Inside a robot's base, the incoming cables need a shelf that hangs on the back of the connector panel. Measure from the panel's inner face, the shelf's top and its centre line, right and left as seen facing the panel.

It carries an earth bar 76 mm long, 13 mm in, with two M3 screws 55 apart. Six spring clips for cable screens, one M3 each at 11 mm pitch, stand in a row centred 70 in and 2 to the right, turned 20° so that its right end is nearer the panel. A P-clip for the 20 mm harness has its M4 screw 160 in and 23 to the right. The panel offers two M5 screws, 22 either side of centre and 19 below the top.

Clear a turning stem, 60 mm across with its fittings, 180 in and 30 to the left. The clips must earth through the shelf. Allow 50 N of cable pull at the P-clip. Dry, dusty; 600 a year.

One angle does the job: a 168 × 84 mm shelf and a 28 mm leg against the panel, laser cut from 3.04 mm S235 and bent once. Zinc plating protects it and still conducts, so the clips earth through their feet; paint would insulate them.

All holes are tapped in the sheet, so no nuts are needed behind the panel. Even the M5 has nearly four threads.

The 50 N pull, 160 mm from the panel, bends the shelf at its heel with 8 N·m. Over 84 × 3.04 mm that is about 62 MPa, well under the yield of S235.

From 92 mm on, the left edge slants in until 34 mm of width is left at the tip. That keeps about 9 mm between the shelf and the turning stem and still leaves metal round the P-clip's screw.

The part in CadQuery (millimetres):

```python
"""Base bracket. It carries the clamps of the harness and the earth bar; one corner is cut away for the turning stem.
It is drawn upside down: x runs in from the panel's inner face, y to the left of the centre line, z down from the shelf's top."""

import cadquery as cq

SHEET = 3.04
BUNDLE_D = 20
COIL_LEAD = 6
HARNESS_CLAMP = (BUNDLE_D, 12, 0.8, 16)  # bore, width, band, from its middle to its screw
SCREEN_PITCH, SCREEN_FAN = 11, 90  # from clamp to clamp, and to the harness clamp
BASE_BRACKET, BRACKET_TIP, BRACKET_R = (168, 28, 84), (92, 34), 3  # shelf, leg, width; where the shelf narrows, and to what


def at(x, y, turn=0):
    """A place on the shelf, turned about its normal."""
    return cq.Location((x, y, 0), (0, 0, 1), turn)


def spot(place):
    return place.toTuple()[0]


# The shelf's top, seen the right way up
SHELF = cq.Plane(origin=(0, 0, 0), xDir=(0, -1, 0), normal=(0, 0, -1))
SCREEN_ROW, EARTH_BAR_AT = at(2, -70, 20), at(0, -13)
SCREEN_CLAMPS = [SCREEN_ROW * at((k - 2.5) * SCREEN_PITCH, 0) for k in range(6)]
HARNESS_CLAMP_AT = SCREEN_ROW * at(0, 0, COIL_LEAD / 2) * at(0, -SCREEN_FAN, 180 + COIL_LEAD / 2)

BASE_BRACKET_SCREWS = [(y, 19) for y in (-22, 22)]
HARNESS_CLAMP_SCREWS = [spot(HARNESS_CLAMP_AT * at(HARNESS_CLAMP[3], 0))]
SCREEN_CLAMP_SCREWS = [spot(place) for place in SCREEN_CLAMPS]
EARTH_BAR_SCREWS = [spot(EARTH_BAR_AT * at(s * 2.5 * SCREEN_PITCH, 0)) for s in (-1, 1)]

tip = BRACKET_TIP
t = SHEET
r = BRACKET_R
foot, leg, width = BASE_BRACKET

# The outline of the foot; it narrows toward its tip
end, side = foot - r, width / 2 - r
plan = (
    cq.Workplane("XY")
    .polyline([(r - leg, -side), (end, -side), (end, tip[1] - 2 * r - side), (tip[0], side), (r - leg, side)])
    .close()
    .offset2D(r, "arc")
    .extrude(leg)
)

angle = (
    cq.Workplane("XZ")
    .polyline([(0, 0), (foot, 0), (foot, t), (t, t), (t, leg), (0, leg)])
    .close()
    .extrude(width / 2, both=True)
    .edges(cq.selectors.NearestToPointSelector((t, 0, t)))
    .fillet(r)
    .edges(cq.selectors.NearestToPointSelector((0, 0, 0)))
    .fillet(r + t)
    .intersect(plan)
    .edges("|X")
    .edges(">Z")
    .fillet(BRACKET_R)
)

# The threads, right through the sheet
result = (
    angle
    .cut(cq.Workplane("YZ").pushPoints(BASE_BRACKET_SCREWS).circle(5 / 2).extrude(SHEET))
    .cut(cq.Workplane(SHELF).pushPoints(HARNESS_CLAMP_SCREWS).circle(4 / 2).extrude(-SHEET))
    .cut(cq.Workplane(SHELF).pushPoints(SCREEN_CLAMP_SCREWS + EARTH_BAR_SCREWS).circle(3 / 2).extrude(-SHEET))
)
```
